Needed: 1,000 a year, two for each robot. The part takes a servo motor's torque to the centre gear of a joint.
- Motor shaft: Ø19, with a 6 mm key whose top is 11.9 mm from the axis. Measured from the motor's flange, the shaft ends at 55 mm and has an M5 thread in its end.
- A spacer on the shaft ends at 40 mm. A Ø24 washer under the end screw must clamp the part against it.
- Mating gear: 100 teeth, module 1.25, 20°, face from 41 to 55 mm, axis 79.375 mm away.
- The part goes in on its motor through a Ø41 bore.
- Torque 3.8 N m continuous and 11.4 N m peak, both ways, at up to 4,820 rpm.
- Runs in grease. Little play is wanted.

The centre distance and module settle the tooth count: 2 × 79.375 / 1.25 − 100 = 27. The tip is then Ø36.25, which passes the Ø41 bore.

I make it 16 mm wide, from 40 to 56 mm. It overlaps the gear by 1 mm on each side, so small errors along the shaft cost no face width. It also stands 1 mm past the shaft's end, so the washer clamps the pinion and not the shaft.

Peak tooth force is 11.4 / 0.0169 = 675 N. With a form factor of 0.35, root stress is 675 / (14 × 1.25 × 0.35) = 110 MPa, which is low. Wear at speed matters more, so it is 16MnCr5, hobbed and case-hardened. The bore is then ground and the flanks honed, to take out the distortion.

The keyway's top is 12.3 mm from the axis. About 2.6 mm of steel is left between its corners and the tooth roots. The teeth are thinned by 0.06 mm for running play.

The part in build123d (millimetres):

```python
"""Large pinion. z = 0 is its face against the spacer, 40 mm from the motor's flange; z runs toward the shaft's end."""

import math
from types import SimpleNamespace as Sizes
from build123d import *

LEAD = 0.5
BACKLASH = 0.06
MOTOR_100 = Sizes(frame=100, length=172, ear=10, pilot=95, pcd=115, screw=8, shaft=19, reach=55, spacer=37, key=6, end=5, rotor=56)
MOTOR_80 = Sizes(frame=80, length=184, ear=8, pilot=70, pcd=90, screw=6, shaft=16, reach=40, spacer=24, key=5, end=5, rotor=44)
LARGE = Sizes(flange=222, flange_t=20, pcd=206, screw=8, screws=16, pilot=182, pilot_t=20, front=184, front_z=44, core=160, carrier=160, out=48,
              out_pcd=125, out_screw=10, out_screws=9, hollow=57, cord=2, ratio=32.54, hub=82, hub_pcd=70, hub_screw=5, hub_pilot=56,
              module=1.25, wheel=100, pinion=27, gear_z=-30, gear_t=14, floor=-48, back=-60, motor_z=-85, motor=MOTOR_100,
              sleeve=45, sleeve_bore=40, seal=(45, 60, 8), way=76, case_length=35, case_thread=21)
SMALL = Sizes(flange=181, flange_t=16, pcd=168, screw=6, screws=18, pilot=150, pilot_t=17, front=150, front_z=37, core=130, carrier=130, out=41,
              out_pcd=104, out_screw=8, out_screws=8, hollow=43, cord=2, ratio=36.57, hub=68, hub_pcd=59, hub_screw=4, hub_pilot=47,
              module=1.25, wheel=77, pinion=27, gear_z=-27, gear_t=12, floor=-43, back=-53, motor_z=-67, motor=MOTOR_80,
              sleeve=38, sleeve_bore=34, seal=(38, 50, 7), way=68, case_length=30, case_thread=17)
for drive in (LARGE, SMALL):
    drive.centres = drive.module * (drive.wheel + drive.pinion) / 2
    drive.port = round(drive.module * (drive.pinion + 2) + 5)  # the pinion goes in through this bore
    drive.sleeve_pcd, drive.sleeve_flange = drive.hollow + 9, drive.hollow + 17
ADD = Mode.ADD
CUT = Mode.SUBTRACT


def polar(r, angle):
    return r * math.cos(math.radians(angle)), r * math.sin(math.radians(angle))


def grid(x, y, at=(0, 0)):
    return [(at[0] + i * x / 2, at[1] + j * y / 2) for i, j in ((1, 1), (-1, 1), (-1, -1), (1, -1))]


def outline(points):
    """A polygon; a third number rounds that corner."""
    corners = []
    if sum(a[0] * b[1] - a[1] * b[0] for a, b in zip(points, [*points[1:], points[0]])) < 0:
        points = points[::-1]
    for before, here, after in zip([points[-1], *points], points, [*points[1:], points[0]]):
        p, r = Vector(*here[:2]), here[2] if len(here) > 2 else 0
        a, b = (Vector(*before[:2]) - p).normalized(), (Vector(*after[:2]) - p).normalized()
        half = math.radians(a.get_angle(b)) / 2
        corners.append((p + a * (r / math.tan(half)), p + (a + b).normalized() * (r / math.sin(half) - r), p + b * (r / math.tan(half))) if r > 0 else (p, None, p))
    edges = []
    for (start, middle, end), following in zip(corners, corners[1:] + corners[:1]):
        edges += [Edge.make_three_point_arc(start, middle, end)] if middle else []
        edges += [Edge.make_line(end, following[0])] if (end - following[0]).length > 1e-6 else []
    return Face(Wire(edges))


def oblong(w, h, r=0, at=(0, 0)):
    return outline([(*p, r) for p in grid(w, h, at)])


def prism(face, z0, z1, at=Plane.XY, draft=0, edge=0):
    """A face drawn from z0 to z1 of a plane; it narrows by the draft, and its far edge is rounded."""
    rise = (0, 0, abs(z1 - z0))
    solid = Solid.extrude_taper(face, rise, draft) if draft else Solid.extrude(face, rise)
    if edge:
        solid = solid.fillet(edge, solid.faces().sort_by(Axis.Z)[-1].edges())
    return (solid if z1 > z0 else solid.mirror(Plane.XY)).moved(at.location * Pos(0, 0, z0))


def pad(face, z0, z1, at=Plane.XY, draft=0, edge=0, mode=ADD):
    add(prism(face, z0, z1, at, draft, edge), mode=mode)


def turn(profile, at=Plane.XY, mode=ADD):
    """A profile of (radius, z) revolved about the plane's z."""
    revolve(outline(profile).moved(at.location * Plane.XZ.location), Axis(at.origin, at.z_dir), mode=mode)


def seat(d, mouth, floor, at=Plane.XY, where=(0, 0)):
    """A bore with a lead-in at its mouth."""
    way = math.copysign(LEAD, floor - mouth)
    turn([(0, mouth - way), (d / 2 + 2 * LEAD, mouth - way), (d / 2, mouth + way), (d / 2, floor), (0, floor)], Plane(at.location * Pos(*where)), CUT)


def half_tooth(module, count, r, backlash=BACKLASH):
    """Half the angle of a tooth at a radius."""
    pitch = module * count / 2
    base = pitch * math.cos(math.radians(20))
    involute = lambda radius: math.sqrt(max(radius / base, 1) ** 2 - 1) - math.acos(min(base / radius, 1))
    return math.degrees((math.pi * module / 2 - backlash) / (2 * pitch) + involute(pitch) - involute(r))


def toothed(module, count):
    pitch, step = module * count / 2, 360 / count
    root, tip = pitch - 1.25 * module, pitch + module
    low = max(pitch * math.cos(math.radians(20)), root + module / 3)
    flank = [(r, half_tooth(module, count, r)) for r in (low, (2 * low + tip) / 3, tip)]
    arcs = [[(r, -a) for r, a in flank], [(tip, -flank[2][1]), (tip, 0), flank[2]], flank[::-1], [flank[0], (root, step / 2), (low, step - flank[0][1])]]
    return Face(Wire([Edge.make_three_point_arc(*(polar(r, a + k * step) for r, a in arc)) for k in range(count) for arc in arcs]))


def keyway_top(motor):
    return motor.shaft / 2 + motor.key / 2 - 0.2  # DIN 6885


def keyway(motor, z0, z1):
    pad(oblong(keyway_top(motor), motor.key, at=(keyway_top(motor) / 2, 0)), z0, z1, mode=CUT)


drive = LARGE

motor, width = drive.motor, drive.gear_t + 2
with BuildPart() as wheel:
    pad(toothed(drive.module, drive.pinion), 0, width)
    seat(motor.shaft, 0, width)
    keyway(motor, 0, width)

result = wheel.part
```
